The battery cover of a hand-held lab instrument needs a latch on its underside. The cover slides 2.5 mm forward and then lifts off, by hand; the slide should start at under 10 N and click home on return.

Datum: top of the body's deck, z = 0, with x = 0 on the line of two cover pegs. The pegs stand at y ±6.8, 2.5 mm in diameter, and their shoulders are 2.1 mm above the deck. The deck is PC, 1.7 mm thick. It has an opening from x 0 to 4.5, 7.6 mm wide, and a slot from x 14.8 to 16.8, 6.6 mm wide. The cover is PC, moulded without lifters, so it can't carry undercuts itself. We need 30,000 a year.

A separate PC moulding gives the cover its undercuts. PC also welds to the cover: the 2.3 mm holes are 0.2 mm smaller than the pegs, and that interference melts.

The hook drops through the opening and reaches back 2.1 mm under the deck, with 0.2 mm of play. After the 2.5 mm slide it is clear by 0.4 mm. A window in the plate above lets the mould form the hook's upper face without a slide.

The catch is a 45° wedge that dips 0.7 mm into the slot. Its arm is 12.5 mm long, 6 mm wide and 1.1 mm thick. Lifting it by 0.7 mm strains the root by 3 x 1.1 x 0.7 / (2 x 12.5²) = 0.7% and takes about 1.6 N. PC rubs on PC with a friction of about 0.5 to 0.65, so the 45° wedge multiplies that by (1 + 0.5) / (1 - 0.5) = 3 to (1 + 0.65) / (1 - 0.65) = 4.7, which is 5 to 8 N at the cover, under the 10 N limit.

That is why the arm is thinner than the plate. At the plate's 1.5 mm, lifting it would take 1.6 x (1.5 / 1.1)³ = 4 N, and the cover would start to slide only at 12 to 19 N, which misses the limit by 2 to 9 N. The 0.4 mm comes off the top, from the plate's edge forward, so the underside, which is stretched as the catch lifts, runs into the plate without a step.

The model, in CadQuery:

```python
"""Cover clip. The cover's hook and its sprung catch.

Drawn in the instrument's own frame, x forward and z up: the brief's datum lies at x = -53, z = 144.5.
"""

import cadquery as cq

WALL = 1.7
DECK_TOP = 144.5
HOOK_X, HOOK_W, HOOK_SLIDE = -53, 7, 2.5  # the cover's hook reaches under the deck from here
CLIP_Z, CLIP_T, CATCH_X, CATCH_W, CATCH_DIP = 145.1, 1.5, -37, 6, 0.7  # the clip's catch clicks into a slot of the deck
ARM_T = 1.1  # the catch's arm is thinner than the plate, so that the cover slides at under 10 N
PEGS, PEG_D = [(x, s * 6.8) for x in (HOOK_X, 55) for s in (-1, 1)], 2.3  # the cover slides on these; the rear two carry the clip

toe, under, nub = HOOK_X + 0.4 - HOOK_SLIDE, DECK_TOP - WALL - 0.2, CLIP_Z - DECK_TOP + CATCH_DIP

# a piece of its own, as the cover's mould has no lifters
plate = (
    cq.Workplane("XY", origin=(HOOK_X, 0, CLIP_Z))
    .rect(7, 19)
    .extrude(CLIP_T)
    .edges("|Z")
    .fillet(1.5)
)
arm = (
    cq.Workplane("XY", origin=((HOOK_X + CATCH_X) / 2, 0, CLIP_Z))
    .rect(CATCH_X - HOOK_X + 2 * nub + 0.6, CATCH_W)
    .extrude(ARM_T)
)
window = (
    cq.Workplane("XY", origin=(HOOK_X - 1.1, 0, CLIP_Z))
    .rect(2.4, HOOK_W + 0.4)
    .extrude(CLIP_T)
)
peg_holes = (
    cq.Workplane("XY", origin=(0, 0, CLIP_Z))
    .pushPoints(PEGS[:2])
    .circle(PEG_D / 2)
    .extrude(CLIP_T)
)
hook = (
    cq.Workplane("XZ")
    .polyline([
        (toe, under - 0.6),
        (toe, under - 1.9),
        (HOOK_X + WALL, under - 1.9),
        (HOOK_X + WALL + 0.1, CLIP_Z),
        (HOOK_X + 0.1, CLIP_Z),
        (HOOK_X + 0.1, under),
        (toe + 1, under),
    ])
    .close()
    .extrude(HOOK_W / 2, both=True)
)
catch = (
    cq.Workplane("XZ", origin=(CATCH_X, 0, CLIP_Z))
    .polyline([(-nub - 0.1, 0), (-0.1, -nub), (0.1, -nub), (nub + 0.1, 0)])
    .close()
    .extrude(CATCH_W / 2, both=True)
)

result = plate.union(arm).cut(window).cut(peg_holes).union(hook).union(catch)
```
